A survey boat's 4.5 mm HDPE deck has a 228 mm round opening for a hatch. Ten M4 rivet nuts, in 6.1 mm holes on a 246 mm circle with the first at 18 degrees, hold the hatch's frame down on a sponge gasket. The sponge pushes the deck away with about 1.2 kN in all, and HDPE creeps. Design the piece under the deck that keeps the cut edge up against the gasket. The rivet nuts pass through it and bulge to 8.5 mm beneath. Deck temperature may swing 30 K either way. Foam blocks inside leave a radius of 131 mm round the opening's centre. The piece has to enter through another deck opening, 218 x 308 mm. It may get damp. 150 are needed a year.

The piece must be much stiffer than the deck yet thin, so I use 2 mm aluminium 5052: about 70 GPa against less than 1 for HDPE. It is a flat ring, laser cut, with brushed edges.

The bore is 230 mm, 1 mm clear of the deck's edge all round. The outside is 260 mm, inside the foam. That is wider than the 218 mm side of the entry but narrower than the 308 mm one, so the ring goes in on a slant, in one piece and without a joint between screws.

HDPE grows about 0.13 mm per metre and kelvin more than aluminium. At a radius of 123 mm, 30 K makes 0.5 mm. The ten holes are therefore radial slots, 6.3 mm wide with 1 mm of travel, half of it each way. The 8.5 mm bulges still overlap their sides by 1.1 mm. At least 3.3 mm of metal is left outside each slot.

The part in CadQuery (millimetres):

```python
"""Round backing."""

import cadquery as cq

SEAT = 1.2
SPONGE_SEAT = 2
RIVET_NUTS = {3: (5.1, 7, SEAT, 7, 6.5), 4: (6.1, 10, SPONGE_SEAT, 8.5, 7), 6: (9.1, 15, SPONGE_SEAT, 13, 11.5)}
ROUND_PCD = 246
ROUND_CUT = 228
BACKING_T = 2
ROUND_BACKING_D = 260
BACKING_SLIDE = 1

# The hatch's rivet nuts clamp it under the deck's cut edge, which it holds up against the gasket. Their slots are radial, as the deck grows more with heat than the ring
width = RIVET_NUTS[4][0] + 0.2
backing = (
    cq.Workplane("XY")
    .circle(ROUND_BACKING_D / 2)
    .circle(ROUND_CUT / 2 + 1)
    .extrude(BACKING_T)
    .polarArray(ROUND_PCD / 2, 18, 360, 10)
    .slot2D(BACKING_SLIDE + width, width)
    .cutThruAll()
)

result = backing
```
